Seven strings, 1.1 mm thick at the bass down to 0.22 mm at the treble and each pulling 55 N, start their sounding length at this piece, which stands on a neck 39 mm wide. Take the neck's face at the end of the fingerboard as datum: the fingerboard's crown there is 12.3 mm high with a 39 mm radius, and the strings leave toward the bridge, rising 2.7 to 3.5 degrees from that face. On the other side they drop to tuning pegs, the nearest 19 mm behind and 11 mm below the datum. Seven thin wires pass underneath, spread over 12 mm and up to 3 mm above the face, and must not be touched. The strings slide here whenever they are tuned. We need 12 a year.

A string must stop at the front edge and nowhere else. The top and its notches therefore fall 10 degrees toward the pegs. With the string rising 2.7 to 3.5 degrees on the other side, it turns by at least 6.5 degrees and presses on the edge with 55 x sin 6.5° = 6 N. The rear edge is rounded to 3 mm, and the notches follow it, so no string kinks on its way down.

Phenolic laminate is hard, slides well and mills cleanly. The top stands 0.7 mm above the fingerboard. The notches are 5.4 mm apart, round-bottomed and a third of a string deep, or 0.15 mm for the thinnest, cut with two cutter sizes.

A passage 19 mm wide and 4.5 mm high lets the wires through and leaves a 10 mm foot on each side.

The model, in CadQuery:

```python
"""Nut."""

import math
import cadquery as cq

NECK_HALF = 19.5
BOARD_R = 38
BOARD_CROWN = 11.3
FACING_T = 1
TUNNEL_W = 19
TUNNEL_H = 4.5
NUT_T, NUT_RISE, NUT_FALL, NUT_EDGE, NUT_PITCH = 6.5, 0.7, 10, 3, 5.4  # its top and its notches fall toward the pegs
STRINGS = [1.1, 1, 0.9, 0.8, 0.75, 0.7, 0.22]  # metal wound on a synthetic core, the last plain steel; about 55 N each
NOTCH_DEPTHS = [max(d / 3, 0.15) for d in STRINGS]  # a third of each string, but at least 0.15
NUT_NOTCH_DS = [1.5 if d > 0.9 else 1 for d in STRINGS]  # round-bottomed, of two cutters' sizes
SEVEN = range(-3, 4)


def sin(angle): return math.sin(math.radians(angle))


def tan(angle): return math.tan(math.radians(angle))


NUT_R, NUT_TOP = BOARD_R + FACING_T + NUT_RISE, BOARD_CROWN + FACING_T + NUT_RISE
NUT_RUN = NUT_T / sin(90 - NUT_FALL) - NUT_EDGE * tan((90 - NUT_FALL) / 2)  # from the front edge to the rounded one


def nut_blank():
    tunnel = cq.Workplane().box(4 * NUT_T, TUNNEL_W, 2 * TUNNEL_H).edges("|X").fillet(2.5)  # for the wires
    return cq.Workplane().box(4 * NUT_T, 2 * NECK_HALF, NUT_R, centered=(True, True, False)).cut(tunnel)


def nut_slope(lift, turn):
    """A line so far above the nut's top: over the front edge, down the slope, and so far round the rear edge."""
    r = NUT_EDGE + lift
    return (
        cq.Workplane("XZ")
        .moveTo(1, lift)
        .lineTo(-NUT_RUN, lift)
        .tangentArcPoint((-r * sin(turn), -r * (1 - sin(90 - turn))))
        .polarLine(1.8, 180 + turn)
    )


def nut_notch(k, d, depth):
    lift = d / 2 - depth
    return (
        cq.Workplane("ZY", origin=(1, 0, lift))
        .circle(d / 2)
        .sweep(nut_slope(lift, 40))
        .rotate((0, 0, 0), (0, 1, 0), -NUT_FALL)
        .translate((0, 0, NUT_TOP))
        .rotate((0, 0, NUT_TOP - NUT_R), (1, 0, NUT_TOP - NUT_R), -math.degrees(math.asin(k * NUT_PITCH / NUT_R)))
    )


nut = (
    cq.Workplane("XZ")
    .moveTo(0, NUT_TOP - NUT_R)
    .lineTo(0, NUT_TOP)
    .polarLine(NUT_RUN, 180 + NUT_FALL)
    .tangentArcPoint(
        (-NUT_T, NUT_TOP - NUT_T * tan(NUT_FALL) - NUT_EDGE * tan((90 - NUT_FALL) / 2)), relative=False
    )
    .lineTo(-NUT_T, NUT_TOP - NUT_R)
    .close()
    .revolve(360, (0, NUT_TOP - NUT_R), (1, NUT_TOP - NUT_R))
    .intersect(nut_blank())
)
for k, d, depth in zip(SEVEN, NUT_NOTCH_DS, NOTCH_DEPTHS):
    nut = nut.cut(nut_notch(k, d, depth))

result = nut
```
